Ultrasonic sensors look out through the covers of a cleaning robot. Each has two round barrels, 22 mm in diameter and 31 mm apart, which stand at least 3.5 mm out of the cover. The holes in the cover are 22.5 mm and drilled, so their edges show. Please design the trim that hides the edges and frames both barrels as one unit.

Datum: the cover's outer face, midway between the barrels. Nothing may stand in front of the barrels' faces, or it disturbs the echo. The trim carries no load, but it is wiped and splashed. With twelve sensors on each robot we need 2,400 a year.

2,400 a year is enough for a small injection mould, and black ABS needs no paint.

The part is a flat oval ring plate, 62 × 30 mm and 2.5 mm thick. The barrels stand at least 3.5 mm out, so they still end in front of the trim and it can't disturb the echo. There is up to 1 mm left for a bed of sealant.

Two holes of 22.2 mm at 31 mm pitch leave 0.1 mm round each barrel. They are smaller than the cover's 22.5 mm holes, so the drilled edges disappear. The plate keeps 3.9 mm of width beside the holes and 8.8 mm between them, which the plastic fills easily.

A 1 mm chamfer runs round the front's outer edge, so a cloth doesn't catch. The back is flat and the part has no undercut, so the mould opens straight.

CAD program (FreeCAD, mm):

```python
"""Sonar bezel."""

import FreeCAD as App
import Part
from FreeCAD import Vector

SIDES = (-1, 1)
SONAR_PITCH = 31
SONAR_SIZE = (62, 30)


def bore(part, seats, d, depth, above=1):
    """Holes into the part under construction, one at each seat."""
    return part.cut([Part.makeCylinder(d / 2, depth + above, s - Vector(0, 0, depth)) for s in seats])


def pair(pitch, z=0):
    return [Vector(u * pitch / 2, 0, z) for u in SIDES]


length, width = SONAR_SIZE
r = width / 2
x = length / 2 - r
outline = Part.Wire([
    Part.LineSegment(Vector(-x, -r, 0), Vector(x, -r, 0)).toShape(),
    Part.Arc(Vector(x, -r, 0), Vector(x + r, 0, 0), Vector(x, r, 0)).toShape(),
    Part.LineSegment(Vector(x, r, 0), Vector(-x, r, 0)).toShape(),
    Part.Arc(Vector(-x, r, 0), Vector(-x - r, 0, 0), Vector(-x, -r, 0)).toShape(),
])
bezel = Part.Face(outline).extrude(Vector(0, 0, 2.5))
bezel = bezel.makeChamfer(1, [e for e in bezel.Edges if e.CenterOfMass.z > 2.4])
bezel = bore(bezel, pair(SONAR_PITCH, 2.5), 22.2, 3)

result = bezel
Part.show(result)
```
